A robot's tool shaft, 16 mm in diameter, is rolled by a spline nut, and this wheel drives that nut by an S3M belt 15 mm wide. The flanged 44-tooth wheel at the other end turns at up to 730 rpm, and the shaft must reach 500 rpm with 5.8 N m at most. Heights count from the nut's end face: the nut is 36 mm across, with six M4 threads, 10 mm deep, on a 30 mm circle. Screw heads of its bearing stand up to 6 mm below the face. The belt runs from 3 to 18 mm above it. A second nut, 32 mm across, hangs down to 18 mm above, and the housing leaves a 68 mm bore with a roof at 27 mm. Quantity: 1,500 a year.

730 / 500 × 44 gives 64 teeth. Their tips lie on 60.4 mm, and with the belt's back that makes 62.4 mm in the 68 mm housing. At 5.8 N m the belt pulls with 190 N, which 6061-T6 bears easily. Toothed bar in this profile is sold by the length, so the wheel is only turned and drilled.

It is 23 mm long. A 3 mm collar fits over the nut's outside and centres the wheel, and still clears the bearing's screw heads by 3 mm. An 8 mm web lies on the nut's face: M4 × 16 screws pass it and engage 8 mm.

Above the web a 42 mm pocket, 12 mm deep, takes the screw heads, and the second nut dips 2 mm into it. The belt can therefore run at the height of that gap, and the two nuts stand closer. The wheel has no flanges, because the one on the motor's side guides the belt. The shaft passes through an 18 mm hole.

CAD program (CadQuery, mm):

```python
"""Spline nut pulley, drawn upside down: the nut's end face lies at z = 0, and what stands above it in use points to -z."""

import math
import cadquery as cq

LEAD_IN = 0.5
CLEAR = {3: 3.4, 4: 4.5, 5: 5.5, 6: 6.6, 8: 9.0}

SPLINE_NUT = {"d": 36, "length": 50, "circle": 30}
BELT_PITCH = 3
PITCH_LINE = 0.38
TOOTH_W = 1.95
TOOTH_H = 1.14
TOOTH_PLAY = 0.03
TOOTH_R = 0.3
SPLINE_TEETH = 64
NUT_PULLEY_BORE = 18
SPLINE_PULLEY = (3, 8, 20)
SPLINE_POCKET_D = 42


def pulley_r(teeth):
    return teeth * BELT_PITCH / (2 * math.pi) - PITCH_LINE


def mirrored(half):
    return [*half, *((x, -y) for x, y in reversed(half))]


def tooth_form(play):
    """An S3M tooth that points to -x from the belt's inner face; each flank is an arc about the other's root on the pitch line."""
    flank = [(x, TOOTH_W / 2 - math.sqrt((TOOTH_W + play) ** 2 - (x - PITCH_LINE) ** 2)) for x in (-TOOTH_H, -TOOTH_H / 2, PITCH_LINE)]
    outline = mirrored(flank)
    tooth = (
        cq.Workplane("XY")
        .moveTo(*outline[0])
        .threePointArc(outline[1], outline[2])
        .lineTo(*outline[3])
        .threePointArc(outline[4], outline[5])
        .close()
    )
    return cq.Face.makeFromWires(tooth.val())


def pulley_section(teeth):
    """S3M grooves between rounded tips, with a groove on +x."""
    tip = pulley_r(teeth)
    groove = tooth_form(TOOTH_PLAY).moved(cq.Location((tip, 0, 0)))
    grooves = [groove.rotate((0, 0, 0), (0, 0, 1), 360 * k / teeth) for k in range(teeth)]
    disc = cq.Face.makeFromWires(cq.Wire.makeCircle(tip, cq.Vector(0, 0, 0), cq.Vector(0, 0, 1)))
    section = disc.cut(*grooves).Faces()[0]
    return section.fillet2D(TOOTH_R, [v for v in section.Vertices() if v.Center().Length > tip - TOOTH_R])


nut = SPLINE_NUT
teeth = SPLINE_TEETH
sizes = SPLINE_PULLEY

(over, web, beyond), section = sizes, pulley_section(teeth)
blank = cq.Solid.extrudeLinear(section.moved(cq.Location((0, 0, -beyond))), cq.Vector(0, 0, over + beyond))

# A bore with a lead-in at its mouth.
seat = (
    cq.Workplane("XZ")
    .polyline([(0, over), (nut["d"] / 2 + LEAD_IN, over), (nut["d"] / 2, over - LEAD_IN), (nut["d"] / 2, 0), (0, 0)])
    .close()
    .revolve(360, (0, 0, 0), (0, 1, 0))
)
bore = cq.Workplane("XY", origin=(0, 0, -beyond)).circle(NUT_PULLEY_BORE / 2).extrude(beyond)
pocket = cq.Workplane("XY", origin=(0, 0, -beyond)).circle(SPLINE_POCKET_D / 2).extrude(beyond - web)
screws = (
    cq.Workplane("XY", origin=(0, 0, -web))
    .polarArray(nut["circle"] / 2, 0, 360, 6)
    .circle(CLEAR[4] / 2)
    .extrude(web)
)

result = cq.Workplane(obj=blank).cut(seat).cut(bore).cut(pocket).cut(screws)
```
